- Lid over the electrics of a restaurant robot, flush with its deck. Technicians open it at the venue.
- Datum: middle of the deck opening, at the deck's top face.
- Opening: 326 x 406 with 5 mm corners, in skin 1.2 thick.
- Support: stiffening angles are welded under the lid along its four edges; they and a foam gasket rest on a ledge whose top is 2.7 below the datum and which leaves 286 x 366 open. The angles are 1.5 thick there.
- Screws: four M4 nuts in the ledge at x = ±150, y = ±190.
- Rack tubes stand 4 mm outside the long edges, so fingers cannot get under those.
- Load: 100 N of dishes. Spills and wiping.
- 200 a year.

To lie flush, the lid has to fill the 1.2 mm between the angles' top and the deck's face, so it is 1.2 mm sheet. DC01 matches the deck and takes the angles' welds and the white powder coat. The angles stiffen only the edges; over the ledge's opening of 286 x 366 mm the bare sheet carries the dishes. With all 100 N in one stack 100 mm across, in the middle, it would sag about 3 mm at about 80 MPa by bending alone. That is well over its thickness, so it also carries by stretching and sags only about 2 mm, at less stress; DC01 can be counted on for 140 MPa before it yields. So the lid can stay a flat sheet and needs only laser cutting.

At 324.4 x 404.4 mm it leaves a gap of 0.8 mm all round, enough for coating and for a welded deck that is never quite true. Four 4.5 mm holes suit the M4 screws.

A flush lid offers no grip and the tubes bar the long sides. A notch of 14 x 2 mm in the middle of one short edge therefore takes a screwdriver blade.

The model, in CadQuery:

```python
"""Hatch, built with its underside on z = 0, which is 1.2 below the brief's datum."""

import cadquery as cq

SKIN = 1.2
HATCH_W, HATCH_L, HATCH_Y, HATCH_GAP = 326, 406, -48, 0.8
HATCH_NOTCH = (14, 2)  # for a blade that lifts it
HATCH_SCREWS = [(x, HATCH_Y + y) for x in (150, -150) for y in (-190, 190)]
CLEAR = {3: 3.4, 4: 4.5, 5: 5.5, 6: 6.6, 8: 9}  # ISO 273


notch = (
    cq.Workplane("XY")
    .center(0, HATCH_L / 2 - HATCH_GAP)
    .rect(HATCH_NOTCH[0], 2 * HATCH_NOTCH[1])
    .extrude(SKIN)
    .edges("|Z")
    .fillet(1.5)
)

hatch = (
    cq.Workplane("XY")
    .rect(HATCH_W - 2 * HATCH_GAP, HATCH_L - 2 * HATCH_GAP)
    .extrude(SKIN)
    .edges("|Z")
    .fillet(5)
    .cut(notch)
    .faces(">Z")
    .workplane(origin=(0, 0, 0))
    .pushPoints([(x, y - HATCH_Y) for x, y in HATCH_SCREWS])
    .hole(CLEAR[4])
)

result = hatch
```
